The rear of a folding chair's slatted seat hangs on this cross rail, which turns between two posts. Datum: the pivot axis at mid-span. The posts' inner faces are at ±180 mm, less 3.3 mm at each end for spring packs.

Each end takes a 10 mm steel bush, 48 mm deep, clamped by an M6 bolt that reaches 58 mm in. The bolt pulls on a flat nut, 16 × 10 × 6 mm, at the bush's inner end.

Nine slats, 12 mm thick, lie 13 mm above the axis. Above the axis each has a housing 8.2 wide and 4.2 deep. Their screw pilots are 11 mm forward of it, at 0, ±64.5, ±110.5, ±138 and ±161.5 mm.

Worst loads: 2,400 N fore and aft through the slats, and 1,230 N on each bush. Outdoors; 20,000 a year.

The rail has to tie the slats against 2,400 N, so a tongue 8 mm wide and 4 mm high runs along its top into their housings. Glue and 3.5 × 35 mm screws from below only hold the slats down.

Length is 360 - 2 × 3.3 = 353.4 mm. The section is 34 × 26 mm. Its height leaves about 8 mm of wood above and below the 10.1 mm bush hole. Its width lets the screws pass beside the bush with 4 mm of wood on either side of them.

A bush loaded 12.7 mm outside the rail presses hardest at the hole's mouth: 1,230/(10 × 48) × (4 + 6 × 12.7/48) ≈ 14 MPa.

The nuts go up into pockets 18 mm deep from below, so they are hidden and centred on the bolt. The rail is moulded acacia; the pockets are routed with round ends, and the holes are drilled in a jig.

CAD program (FreeCAD, mm):

```python
"""Rear seat rail."""

import FreeCAD as App
import Part
from FreeCAD import Vector

FRAME_T = 21  # posts and rear legs
EASE = 2  # radius of the edges
WIDE_W = 60
NARROW_W = 23
SLAT_GAP = 4.5
PLATE_H = 10
BUSH_IN = 48
DISC_H = 1.15
SHIM = (21, 10.2, 0.5)  # washer between disc spring and wood: outside, bore, thickness
SCREW_HEAD = 7
BOLT_HOLE = 7
POCKET_L, POCKET_W = 22.4, 6.2  # for the rectangular nut
BUSH_SEAT = 10.1
BOLT_DEPTH = 62  # in the seat rails' ends
SCREW_HOLE = 3.8
POST_OUT = 201
POST_IN = POST_OUT - FRAME_T
PIVOT_GAP = 2 * (SHIM[2] + DISC_H)
RAIL_W, RAIL_H = 34, 26  # seat rails
TONGUE_W, TONGUE_H = 8, 4  # on each rail; it lies in a housing in every slat, so that the seat ties the frames together
REAR_RAIL_L = 2 * (POST_IN - PIVOT_GAP)
POCKET_IN, POCKET_DEPTH = BUSH_IN + POCKET_W / 2, (RAIL_H + PLATE_H) / 2
SCREW_OFF, EDGE_OFF = 11, 4  # the screws pass beside the bushes, and the outer ones keep back from the rails' ends
WIDE_YS = [k * (WIDE_W + SLAT_GAP) for k in (-1, 0, 1)]
NARROW_YS = [WIDE_YS[-1] + (WIDE_W - NARROW_W) / 2 + k * (NARROW_W + SLAT_GAP) for k in (1, 2, 3)]
SLAT_YS = sorted(WIDE_YS + [s * y for s in (-1, 1) for y in NARROW_YS])
SEAT_SCREW_YS = [SLAT_YS[0] + EDGE_OFF, *SLAT_YS[1:-1], SLAT_YS[-1] - EDGE_OFF]
length = REAR_RAIL_L

under = -RAIL_H / 2
tongue = Part.makeBox(TONGUE_W, length, TONGUE_H, Vector(-TONGUE_W / 2, -length / 2, RAIL_H / 2))
rail = Part.makeBox(RAIL_W, length, RAIL_H, Vector(-RAIL_W / 2, -length / 2, under))
lower_edges = [
    e for e in rail.Edges
    if e.CenterOfMass.z < under + 0.01 and abs(e.tangentAt(e.FirstParameter).y) > 0.9
]
rail = rail.makeFillet(EASE, lower_edges).fuse(tongue)

r = POCKET_W / 2
s = POCKET_L / 2 - r
pocket = Part.Face(Part.Wire([
    Part.LineSegment(Vector(-s, -r, under), Vector(s, -r, under)).toShape(),
    Part.Arc(Vector(s, -r, under), Vector(s + r, 0, under), Vector(s, r, under)).toShape(),
    Part.LineSegment(Vector(s, r, under), Vector(-s, r, under)).toShape(),
    Part.Arc(Vector(-s, r, under), Vector(-s - r, 0, under), Vector(-s, -r, under)).toShape(),
])).extrude(Vector(0, 0, POCKET_DEPTH))

for side in (-1, 1):
    end = Vector(0, side * length / 2, 0)
    inward = Vector(0, -side, 0)
    rail = rail.cut(Part.makeCylinder(BOLT_HOLE / 2, BOLT_DEPTH, end, inward))
    rail = rail.cut(Part.makeCylinder(BUSH_SEAT / 2, POCKET_IN, end, inward))
    rail = rail.cut(pocket.translated(Vector(0, side * (length / 2 - POCKET_IN), 0)))

for y in SEAT_SCREW_YS:
    head = Vector(SCREW_OFF, y, under)
    rail = rail.cut(Part.makeCylinder(SCREW_HOLE / 2, RAIL_H + 1, head))
    rail = rail.cut(Part.makeCone(SCREW_HEAD / 2, 0, SCREW_HEAD / 2, head))

result = rail.removeSplitter()
Part.show(result)
```
